Two of these posts hold a soccer robot's deck above its base plate, one on each side, where the rear skirt meets a side skirt. We need 12 a year.

Datum: the centre of the post's foot.
- Base plate: an M6 screw comes up at the centre. A 3 mm pin stands 4.5 mm high, 6.5 mm toward the side skirt.
- Deck: its underside is 195 mm up, with an M6 screw coming down at the centre.
- Skirts: their inner faces lie 7.5 mm outward. The seam, 0.4 mm wide, runs up the centre line.
- Rear skirt: two M4 screws enter 7.5 mm from the centre line, on the side away from the pin, 68 and 170 mm up.

The two sides of the robot are mirror images. A ball may strike the seam with about 1 kN at mid-height. Indoor use.

The post has to join two plates and back both skirt edges, so it needs width along the skirt more than depth. I saw it from 30 x 15 mm 6061 flat bar, 195 mm long. Each skirt edge then gets about 15 mm of backing.

As a beam between its ends it sees 1000 x 195/4 = 48,750 N mm. Divided by 30 x 15²/6 = 1,125 mm³, that is 43 MPa, well inside the alloy's strength.

Both ends are tapped M6, 14 mm deep, at the centre. A 3.1 mm hole, 6 mm deep, takes the pin and stops the post from turning on its screw.

The two M4 skirt threads go right through the 15 mm. Turned half round, the same post therefore fits the other side of the robot, and no second hand is needed.

CAD program (CadQuery, mm):

```python
"""Seam upright."""

import cadquery as cq

PITCH = {2: 0.4, 3: 0.5, 4: 0.7, 5: 0.8, 6: 1, 8: 1.25}
SHEET = 2
PLATE_Z, PLATE_T = 12, 10
FLOOR = PLATE_Z + PLATE_T
BASE_TOP, COVER_GAP, DECK_T = 228, 5, 4  # deck
DECK_TOP = BASE_TOP - SHEET - COVER_GAP
DECK_Z = DECK_TOP - DECK_T
ROOM_H = DECK_Z - FLOOR
UPRIGHT_T = 15
SEAM_UPRIGHT_W = 30
SKIRT_SCREW_Z = (90, 192)
POST_DOWEL_D = 3
POST_DOWEL_U = 6.5
DOWEL_PLAY = 0.1


def tapped(body, face, d, depth):
    """A blind thread, with the core hole three pitches deeper."""
    core = round(d - PITCH[d] + 0.01, 1)
    return (
        body.faces(face)
        .workplane(origin=(0, 0, 0))
        .cboreHole(core, d, depth, depth + 3 * PITCH[d])
    )


width = SEAM_UPRIGHT_W
screws = [-SEAM_UPRIGHT_W / 4]

upright = cq.Workplane("XY").box(UPRIGHT_T, width, ROOM_H, centered=(True, True, False))
for face in ("<Z", ">Z"):
    upright = tapped(upright, face, 6, 14)

upright = (
    upright.copyWorkplane(cq.Workplane("XY"))
    .pushPoints([(0, POST_DOWEL_U)])
    .circle((POST_DOWEL_D + DOWEL_PLAY) / 2)
    .cutBlind(6)
    .copyWorkplane(cq.Workplane("YZ", origin=(UPRIGHT_T / 2, 0, 0)))
    .pushPoints([(u, z - FLOOR) for u in screws for z in SKIRT_SCREW_Z])
    .hole(4)
)

result = upright
```
